A levelling rod on a robot swings about this pin through 135° at every full stroke. The pin stands in an iron bracket and carries the rod's eye on its free end. From the bracket's outer face, which is flat to 89 mm diameter, a 40 mm H7 bore runs 145 mm inward. Round it, the face has three evenly spaced M6 threads, 15 mm deep, on a 69 mm circle. The eye's sealed bearing has a 30 mm bore and is 42 mm wide; its inner rings lie between 154 and 196 mm from that face and must be clamped endwise. The rod pulls and pushes across the pin with up to 12 kN. The pin goes in from the outer face, and a fitter must be able to take it out again. Dusty hall, 300 a year.

The eye hangs beyond the bracket, so the pin is a cantilever, and its weakest place is the step from shank to journal. The bearing's middle lies 21 mm from there: 12,000 × 21 = 252 N m on a solid 30 mm section, or 95 MPa. That is without the notch. The step is drawn with a sharp inner corner, which makes reversing load count about 2.5 times, or 240 MPa, and quenched and tempered 42CrMo4 bears some 300 MPa for years at this size. That is too little room: before the pin is made, the corner must get a 0.6 mm radius, which brings the factor to about 2.1 and the stress to 200 MPa. The radius must stay smaller than the corner of the bearing's inner ring, so that the ring still seats.

The shank is 39.95 mm, so it slides into the bore by hand and, while it is clean, comes out the same way. After years of reversing load it may have rusted fast, and a plain head would give a puller no hold, so an M10 thread, 16 mm deep, is cut in the middle of the head. Its 154 mm length ends in the shoulder that the bearing's inner rings rest on. The journal is 41.5 mm long, 0.5 mm shorter than the rings, so that a washer on its M10 end thread clamps them and not the pin.

An 86 mm flange with three sunk M6 screws holds the pin to the outer face and stops it turning. Journal, shank and flange are turned in one chucking, to run true with each other, and the journal is then ground.

The model, in CadQuery:

```python
"""Anchor pin."""

import math
import cadquery as cq

PITCH = {3: 0.5, 4: 0.7, 5: 0.8, 6: 1, 8: 1.25, 10: 1.5, 12: 1.75, 16: 2, 20: 2.5, 24: 3}  # ISO 261
CLEARANCE = {3: 3.4, 4: 4.5, 5: 5.5, 6: 6.6, 8: 9, 10: 11, 12: 13.5, 16: 17.5, 20: 22}  # ISO 273
COUNTERBORE = {6: 11, 8: 15, 10: 18, 12: 20, 16: 26, 20: 33}  # DIN 974
SLIP = 0.05
LEAD_IN = 0.8

LOWER_ROD_PLANE = 91
CAP_THICK, CAP_DOME, CAP_SUNK = 10, 4, 6
EYE_BEARING = (30, 58, 42)
EYE_WIDE = 50
EYE_SHOULDER = 3
EYE_SEAT = EYE_SHOULDER - EYE_WIDE / 2
EYE_TOP = EYE_SEAT + EYE_BEARING[2]
JOURNAL = EYE_BEARING[2] - 0.5  # short, so that the end washer clamps the cones
PIN_D = 40
PIN_HEAD, PIN_SCREWS = (86, 52), (6, 69, 3)
END_THREAD = (10, 22)
PULLER_TAP = (10, 16)  # draws the pin if it has rusted fast
ANCHOR_FACES = (120, 265)
SHANK = ANCHOR_FACES[1] - LOWER_ROD_PLANE - EYE_TOP


def cylinder(d, start, end):
    return cq.Workplane("XY", origin=(0, 0, start)).circle(d / 2).extrude(end - start)


def tapped(d, depth):
    """A tapped hole down from the origin, with its core drilled deeper."""
    r, pitch = d / 2, PITCH[d]
    core = r - pitch / 2
    end = -depth - 2 * pitch
    tip = end - core * math.tan(math.radians(20))
    return (
        cq.Workplane("XZ")
        .polyline([(0, 1), (r, 1), (r, -depth), (core, -depth), (core, end), (0, tip)])
        .close()
        .revolve(360, (0, 0), (0, 1))
    )


journal = cylinder(EYE_BEARING[0], -SHANK - JOURNAL, -SHANK).faces("<Z").edges().chamfer(LEAD_IN)
shank = cylinder(PIN_D - SLIP, -SHANK, 0).faces("<Z").edges().chamfer(LEAD_IN)
head = cylinder(PIN_HEAD[0], 0, CAP_THICK).edges("%CIRCLE").chamfer(LEAD_IN)
dome = cylinder(PIN_HEAD[1], CAP_THICK, CAP_THICK + CAP_DOME).faces(">Z").edges().chamfer(LEAD_IN)

end_thread = tapped(*END_THREAD).rotate((0, 0, 0), (1, 0, 0), 180).translate((0, 0, -SHANK - JOURNAL))
puller_tap = tapped(*PULLER_TAP).translate((0, 0, CAP_THICK + CAP_DOME))

result = (
    journal.union(shank)
    .union(head)
    .union(dome)
    .copyWorkplane(cq.Workplane("XY", origin=(0, 0, CAP_THICK)))
    .polarArray(PIN_SCREWS[1] / 2, 0, 360, PIN_SCREWS[2])
    .cboreHole(CLEARANCE[PIN_SCREWS[0]], COUNTERBORE[PIN_SCREWS[0]], CAP_SUNK)
    .cut(end_thread)
    .cut(puller_tap)
)
```
